- Closes the underside of a hollow boom that leads hoses off behind a crawler.
- Datum: the pivot's axis and the boom's top face; x runs rearward.
- Two side plates, 50 apart over their outer faces, end 50 below the top. They run level to x 320, then rise at 17.5° for about 440 to the top plate's folded tip.
- An upright pivot boss of 56 diameter stands on the axis. A 20 mm stop peg stands at x 48. The boss stands at this part's front end and the peg passes through it; both are joined to it.
- Load: 300 N of hose, pressing down about 750 behind the peg.
- Outdoors and under corrosive liquor; hands guide the boom.
- One for each robot, 30 a year.

As the lower flange of a box, this piece is pressed lengthwise when the hoses hang on the tail. It is weakest at the peg's hole. There 300 N × 0.75 m = 225 N·m acts on flanges 50 apart, so each carries 4.5 kN. With 20.2 cut from its 50 width and a thickness of 4, the strip has 119 mm² left and sees 38 MPa, even without help from the sides. 316 stainless carries that and stands the liquor.

It is one strip, folded once by 17.5° with an inside radius of 6, so no weld crosses the boom at its kink. The front end starts at x 16 and is cut out to 56 diameter, so it fits against the boss's rear. The far end butts against the top plate's tip.

It is laser-cut and folded. The long edges are broken by 0.3 where hands hold the boom.

The part in CadQuery (millimetres):

```python
"""Boom bottom. x runs rearward from the pivot's axis, y upward and z across the boom; the boom's top face is at y = 340."""

import math
import cadquery as cq

EDGE_BREAK = 0.3  # brushed onto the cut edges that a hand meets
BOOM_W = 50
BOOM_H = 54
BOOM_T = 4
BOOM_Z = 340
BOOM_KINK = 312
BOOM_RISE = 17.5
BOOM_L = 395
BOOM_BOSS = 56
PEG_D = 20
PEG_R = 48
CLAMP_R = 53
CLAMP_T = 3
TAIL_R = 100


def polar(radius, angle, centre=(0, 0)):
    return centre[0] + radius * math.cos(math.radians(angle)), centre[1] + radius * math.sin(math.radians(angle))


TIP_R = TAIL_R - CLAMP_R - CLAMP_T


def on_boom(run, depth):
    """A point that far up the rising part, and that deep under the boom's top."""
    return polar(depth, BOOM_RISE - 90, polar(run, BOOM_RISE, (BOOM_KINK, BOOM_Z)))


def boom_kink(depth):
    return BOOM_KINK + depth * math.tan(math.radians(BOOM_RISE / 2)), BOOM_Z - depth


def make_boom_bottom(edge=EDGE_BREAK):
    depth = BOOM_H - BOOM_T
    run = BOOM_L + TIP_R - BOOM_T
    inner, outer = boom_kink(depth), boom_kink(BOOM_H)

    # the bent sheet
    sheet = (
        cq.Workplane("XY", origin=(0, 0, -BOOM_W / 2))
        .polyline([
            (16, BOOM_Z - BOOM_H), outer, on_boom(run, BOOM_H),
            on_boom(run, depth), inner, (16, BOOM_Z - depth),
        ])
        .close()
        .extrude(BOOM_W)
        .edges(cq.selectors.NearestToPointSelector((*inner, 0))).fillet(6)
        .edges(cq.selectors.NearestToPointSelector((*outer, 0))).fillet(6 + BOOM_T)
    )

    # room for the boss, and the peg's hole
    holes = (
        cq.Workplane("XZ", origin=(0, BOOM_Z, 0))
        .circle(BOOM_BOSS / 2)
        .moveTo(PEG_R, 0).circle((PEG_D + 0.2) / 2)
        .extrude(BOOM_H)
    )
    sheet = sheet.cut(holes)

    # the cut edges on both faces, without the bend's lines and the edges through the sheet
    def is_cut_edge(e):
        bend_line = e.geomType() == "LINE" and abs(e.Center().x - outer[0]) < BOOM_T
        return abs(e.Length() - BOOM_T) > 0.01 and not bend_line

    return sheet.edges().filter(is_cut_edge).chamfer(edge)


result = make_boom_bottom()
```
